Design the side plate of a robot's track module that also carries its steering joint. Origin: idler axle, on the inside face; x toward the drive axle at 280, z up.

- Axle seats at x 0 and 280: 25.96 spigots, six M3 screws on 35 circles, the first at -15 and 90 degrees
- Centre box behind: M4 threads at x 43 and 237, z ±23; its 45 x 1.5 O-ring round (195, 5) seals on the plate
- Steering gearmotor's spacer inside: 23.96 spigot at (195, 5), four M4 on a 35 circle at 45 degrees
- Fork outside, flat over those four heads: M4 screws through to the box at x 195 ±28, z 4 and 22; 4 mm dowels at x 195 ±16, z -16.5
- Cable bushes: 10 at (223, -9), 6 at (195, -28)

The belt's teeth run round the plate, 37.9 from the line between the axles. The gearmotor reacts with 13 N m. Spacer and fork hold one shaft's two bearings. Our tumbler takes 300 mm. 40 a year, outdoors.

One shaft runs in two bearings that this plate lines up, one in the spacer and one in the fork. The outline is cut by laser from 4.76 mm 6061, and the 24 bore, both 26 bores and the 3.98 dowel holes are then machined in one set-up.

The shape is a slot with 36 radius ends, 352 x 72. It stays 1.9 inside the belt's teeth with the wheels centred.

Screws that end under the fork or on the outside are countersunk. An M4 head sinks 2.2 into the plate and leaves 2.5 beneath it. The four gearmotor screws each take 13 / (4 x 0.0175) = 186 N. The fork's own screws only pass through, in 4.5 holes, since its dowels do the locating.

At 352 long the plate can't be tumbled, so the outer edge gets a machined 0.4 chamfer. Paint protects it, with the bores and dowel holes masked: a coat of 0.05 takes 0.1 off a bore, and the spigots have 0.04 of play.

The part in FreeCAD (millimetres):

```python
"""Yaw plate, drawn flat: y is the brief's z, and z runs outward from the inside face."""

import math
import FreeCAD as App
import Part
from FreeCAD import Vector

WHEELBASE = 280
YAW_OFFSET = 85  # from the yaw axis to the drive axle
ARM_L = WHEELBASE - YAW_OFFSET  # from the idler axle to the yaw axis
PLATE_T, PLATE_R = 4.76, 36
PLATE_CHAMFER = 0.4  # round the outer face, where a hand meets it
SPIGOT_D, RING_PCD, RING_SCREWS = 26, 35, 6
RING_CLOCK = {0: -15, WHEELBASE: 90}  # the first screw of the ring at each axle, seen from the yaw side
SCREW_X, NEAR_SCREW_Z = (43, WHEELBASE - 43), 23
JOINT_HEAD = (42, 54, 28, 35, 4, 11, 12, 28, 4, 20, 7.8)
YAW_BUS_ENTRY, YAW_POT_ENTRY = (28, -9), (0, -28)  # cables through the yaw plate, from the yaw axis
YAW_BUSH = 10
LEAD_BUSH = 6
YAW_WAYS = [(YAW_BUSH, YAW_BUS_ENTRY), (LEAD_BUSH, YAW_POT_ENTRY)]
FORK_SCREWS = [(x, z) for x in (-28, 28) for z in (4, 22)]
FORK_DOWELS = [(-16, -16.5), (16, -16.5)]  # outside the O-ring of the yaw motor's port
DOWEL_D = 4
DOWEL_TIGHT = DOWEL_D - 0.02
APEX_Z = 5
SPACER_SPIGOT = (24, 3)
CLEAR = {3: 3.4, 4: 4.5, 5: 5.5, 6: 6.6}
SINK = {3: 6.72, 4: 8.96, 5: 11.2, 6: 13.44}


def polar(radius, count, first=0):
    """Points evenly spaced on a circle."""
    return [(radius * math.cos(a), radius * math.sin(a)) for a in (math.radians(first + 360 * k / count) for k in range(count))]


JOINT_HEAD_SCREWS = polar(JOINT_HEAD[3] / 2, 4, 45)
NEAR_SCREWS = [(x, z) for x in SCREW_X for z in (-NEAR_SCREW_Z, NEAR_SCREW_Z)]


def sunk_hole(d, depth):
    """A clearance hole for a countersunk screw, down from z = 0."""
    corners = [(0, 0), (SINK[d], 0), (CLEAR[d], (CLEAR[d] - SINK[d]) / 2), (CLEAR[d], -depth), (0, -depth), (0, 0)]
    section = Part.Face(Part.makePolygon([Vector(diameter / 2, 0, z) for diameter, z in corners]))
    return section.revolve(Vector(0, 0, 0), Vector(0, 0, 1), 360)


def side_plate(screws, hand=1):
    """hand is -1 on the chain side, whose rings of screws lie in line with those across the module."""
    outline = Part.Wire([
        Part.LineSegment(Vector(0, -PLATE_R, 0), Vector(WHEELBASE, -PLATE_R, 0)).toShape(),
        Part.Arc(Vector(WHEELBASE, -PLATE_R, 0), Vector(WHEELBASE + PLATE_R, 0, 0), Vector(WHEELBASE, PLATE_R, 0)).toShape(),
        Part.LineSegment(Vector(WHEELBASE, PLATE_R, 0), Vector(0, PLATE_R, 0)).toShape(),
        Part.Arc(Vector(0, PLATE_R, 0), Vector(-PLATE_R, 0, 0), Vector(0, -PLATE_R, 0)).toShape(),
    ])
    plate = Part.Face(outline).extrude(Vector(0, 0, PLATE_T))
    plate = plate.makeChamfer(PLATE_CHAMFER, [e for e in plate.Edges if e.CenterOfMass.z > PLATE_T - 0.01])
    holes = []
    for x, clock in RING_CLOCK.items():
        holes.append(Part.makeCylinder(SPIGOT_D / 2, PLATE_T, Vector(x, 0, 0)))
        for px, py in polar(RING_PCD / 2, RING_SCREWS, hand * clock):
            holes.append(sunk_hole(3, PLATE_T).translated(Vector(x + px, py, PLATE_T)))
    for x, y in screws:
        holes.append(sunk_hole(4, PLATE_T).translated(Vector(x, y, PLATE_T)))
    return plate.cut(holes)


def make_yaw_plate():
    holes = [Part.makeCylinder(SPACER_SPIGOT[0] / 2, PLATE_T, Vector(ARM_L, APEX_Z, 0))]
    for x, y in JOINT_HEAD_SCREWS:
        holes.append(sunk_hole(4, PLATE_T).translated(Vector(ARM_L + x, APEX_Z + y, PLATE_T)))
    for d, points in ((CLEAR[4], FORK_SCREWS), (DOWEL_TIGHT, FORK_DOWELS), *[(bush, [entry]) for bush, entry in YAW_WAYS]):
        for x, y in points:
            holes.append(Part.makeCylinder(d / 2, PLATE_T, Vector(ARM_L + x, y, 0)))
    return side_plate(NEAR_SCREWS).cut(holes)


result = make_yaw_plate()
Part.show(result)
```
